The feet of a 250 g wafer cassette slide along this support and rest on it while the rotor spins. This is the right-hand one of a mirrored pair; 150 a year.

From the rotor axis, x to the right and y towards the feet:
- The feet bear on a face at y = 64. The support starts at x = 28.5, and the space nearer the centre stays free.
- The support joins a back plate and a front ring, both 316L and 158.2 mm apart. The ring covers radii from 86 to 101.6 mm, with 0.4 mm broken edges. The bearing face's own front end needs at least 20 mm² of contact with it.
- The cassette enters from the ring end, up to 1.5 mm low, with 0.85 mm of play.
- At 3,000 rpm each gram pulls outward with 8 N, and the cassette adds 85 N.
- Deionised water, acid traces, 80 °C; no standing water.

An angle in 2 mm 316L sheet suits this: one 29 mm leg bears the feet, and the other stiffens it and reaches well under the ring. The corner faces the centre, so the section opens outward and drains.

The bearing leg is the difficulty. At y = 64 the ring's metal starts at x = 58, and a 29 mm leg ends at 57.5. An ear at the front carries the leg to 40 mm, so about 12 mm of it lies under the ring, with 23 mm² of contact. The ear is 25 mm long and tapers back into the leg over 21 mm of that. A 40 mm leg along the full length would add 25 g, or over 200 N at speed.

Laser cutting gives the ear at no extra step, and the same blank bent the other way makes the left-hand part. The bearing face's front edge is ground back by 1 mm at 30 degrees, which with the play gathers 1.85 mm. This stops 25 mm from the corner and leaves the ear square for welding.

The model, in CadQuery:

```python
"""Right lower guide."""

from math import radians, tan
import cadquery as cq

LENGTH = 171
DISC_T = 6.4
RING_Z = LENGTH - DISC_T
SPAN = RING_Z - DISC_T
SHEET_T = 2
GUIDE_LEG = 29
GUIDE_BEND_R = 2
EAR_REACH, EAR_TIP, EAR_ROOT = 40, 4, 25  # the ear takes the bearing leg 12 under the ring
EAR = [(GUIDE_LEG, SPAN - EAR_ROOT), (EAR_REACH, SPAN - EAR_TIP), (EAR_REACH, SPAN), (GUIDE_LEG, SPAN)]
LEAD_IN, LEAD_IN_ANGLE = 1, 30  # the dressed edges that the cassette meets
LEAD_IN_Z = SPAN - LEAD_IN / tan(radians(LEAD_IN_ANGLE))
LOWER_LEAD_IN = 25


def angle():
    """Its outside corner stands on the origin, with the legs along +x and +y."""
    return (
        cq.Workplane("XY")
        .polyline([
            (0, 0), (GUIDE_LEG, 0), (GUIDE_LEG, SHEET_T),
            (SHEET_T, SHEET_T), (SHEET_T, GUIDE_LEG), (0, GUIDE_LEG),
        ])
        .close()
        .extrude(SPAN)
        .edges(cq.selectors.NearestToPointSelector((0, 0, SPAN / 2)))
        .fillet(GUIDE_BEND_R + SHEET_T)
        .edges(cq.selectors.NearestToPointSelector((SHEET_T, SHEET_T, SPAN / 2)))
        .fillet(GUIDE_BEND_R)
    )


def lead_in(plane, length):
    """The wedge that is ground off the front edge of the leg square to that plane."""
    return (
        cq.Workplane(plane)
        .polyline([(0, LEAD_IN_Z), (LEAD_IN, SPAN), (0, SPAN)])
        .close()
        .extrude(length, both=True)
    )


ear = cq.Workplane("XZ").polyline(EAR).close().extrude(-SHEET_T)

result = angle().union(ear).cut(lead_in("YZ", LOWER_LEAD_IN))
```
